A robot vacuum blows its filtered air out through an opening in its left side wall, and this part covers that opening. Measured from the robot's centre at floor level (y rearward, z up), the opening is a parallelogram with corners at y 27 and 76 at z 34.5, and y 31 and 80 at z 63, rounded 2 mm and cut straight sideways. The wall is PC-ABS V0, 2.2 mm thick, and conical: its outer radius is 161.7 mm at z 34.5 and 160.9 mm at z 63, with the face round the opening sunk 0.6 mm. Behind it, the exhaust duct ends in a flat face 155 mm from the centre, square to a line 21.7° behind the sideways axis and reaching 20 mm to each side of it and from z 40 upward; foam from the duct presses on the cover. At least 300 mm² must be open in front of the duct, no 2.5 mm probe may pass, and 200,000 are needed a year.

The cover has to fill a leaning hole in a curved wall, breathe, and stay in place with foam pushing from behind. I mould it in PC-ABS V0, the wall's own material, so that it can be welded in.

A flange behind the wall overlaps the opening by 2 to 2.5 mm. It takes the foam's push and gives the weld its land. The raised front fills the opening with 0.15 to 0.25 mm of play and ends 0.1 mm below the sunk face, so nothing catches on furniture. Both layers follow the wall's cone, and together they are 2.8 mm thick, which keeps them clear of the duct.

Six slots, 1.9 mm wide and 44.4 mm long, give 6 × 83.6 = 502 mm² and stop the probe. The lowest slot lies below the duct's end, so about 320 mm² is open in front of the duct. At 4.1 mm pitch, 2.2 mm of plastic is left between them at the front and 2.0 mm at the back. Each row shifts with the opening's lean. All slots run straight sideways, so the mould opens along them and needs no slide. Without draft, the slots' walls and the edges of both layers would scuff over up to 3.2 mm of depth as the cover leaves the mould, so they have 1° a side: the slots are about 1.9 mm wide at the front and widen to 2.0 to 2.1 mm at the back, which still stops the probe, and the raised front narrows outward by 0.03 mm a side. The wall falls back about 16 mm from one end of a slot to the other, and draft taken from a flat plane would open the slot's rear end to 2.6 mm and let the probe pass. I take it from planes that lean with the wall.

CAD program (CadQuery, mm):

```python
"""Vent grille."""

import math
import cadquery as cq

BODY_R = 162
SEAM = 25.3
VENT = [(27, 34.5, 2), (76, 34.5, 2), (80, 63, 2), (31, 63, 2)]  # y, z
VENT_SLOTS, VENT_Z, VENT_PITCH = 6, 38.6, 4.1
TURN, DRAFT = 19.5, 1  # degrees: how far the wall faces rearward at the opening's middle; the mould's draft a side


def polar(r, angle, at=(0, 0)):
    return at[0] + r * math.cos(math.radians(angle)), at[1] + r * math.sin(math.radians(angle))


def bearing_of(a, b):
    return math.degrees(math.atan2(b[1] - a[1], b[0] - a[0]))


def inset(points, by):
    """The corners (x, y) of an anticlockwise outline, moved inward."""
    moved = []
    for a, b, c in zip([points[-1], *points], points, [*points[1:], points[0]]):
        way_in = bearing_of(a, b)
        turn = (bearing_of(b, c) - way_in + 180) % 360 - 180
        moved.append(polar(by / math.cos(math.radians(turn / 2)), way_in + turn / 2 + 90, b))
    return moved


def along(y):
    """y as measured on a plane that leans with the wall."""
    return y / math.cos(math.radians(TURN))


def drafted(plan, full_x):
    """A loft that narrows outward, straight sideways. Its two sections lean with the wall, so that the draft is alike from end to end; the plan has its own size on the plane through x = full_x."""
    inner, outer = [plan((full_x - x) * math.tan(math.radians(DRAFT))) for x in (162, 172)]
    wall = cq.Plane(origin=(162, 0, 0), xDir=(*polar(1, TURN + 90), 0), normal=(*polar(1, TURN), 0))
    across, out = polar(10, TURN + 90)[0], polar(10, TURN)[0]  # 10 along x, as measured on the leaning plane
    return cq.Workplane(wall).placeSketch(inner, outer.moved(cq.Location(cq.Vector(across, 0, out)))).loft()


def layer_edges(points, r):
    """The edges of a layer with corners (y, z)."""

    def plan(grow):
        corners = [(along(y), z) for y, z in inset(points, -grow)]
        return cq.Sketch().polygon([*corners, corners[0]]).vertices().fillet(r + grow)

    return drafted(plan, 165.4)


def slot_walls(y0, y1, z, width):
    """The width is that at the grille's front."""
    return drafted(lambda grow: cq.Sketch().push([(along((y0 + y1) / 2), z)]).slot(along(y1 - y0), width + 2 * grow), 169.7)


def skirt_r(z):
    return BODY_R - (z - SEAM) * 0.029


def shell(deep, deeper):
    """A piece of the wall between two depths under the skirt's face."""
    section = [(skirt_r(z) - d, z) for z, d in ((28, deep), (70, deep), (70, deeper), (28, deeper))]
    return cq.Workplane("XZ").polyline(section).close().revolve(40, (0, 0, 0), (0, 1, 0))


flange = shell(2.25, 3.5).intersect(layer_edges([(24.5, 32), (78.2, 32), (82.9, 65.5), (29.2, 65.5)], 3))
front = shell(0.7, 2.25).intersect(layer_edges([(27.2, 34.65), (75.85, 34.65), (79.8, 62.85), (31.15, 62.85)], 2))
grille = flange.union(front)

lean = (VENT[3][0] - VENT[0][0]) / (VENT[3][1] - VENT[0][1])
rows = [(lean * k * VENT_PITCH, VENT_Z + k * VENT_PITCH) for k in range(VENT_SLOTS)]
for dy, z in rows:
    grille = grille.cut(slot_walls(31 + dy, 73.5 + dy, z, 1.9))

result = grille
```
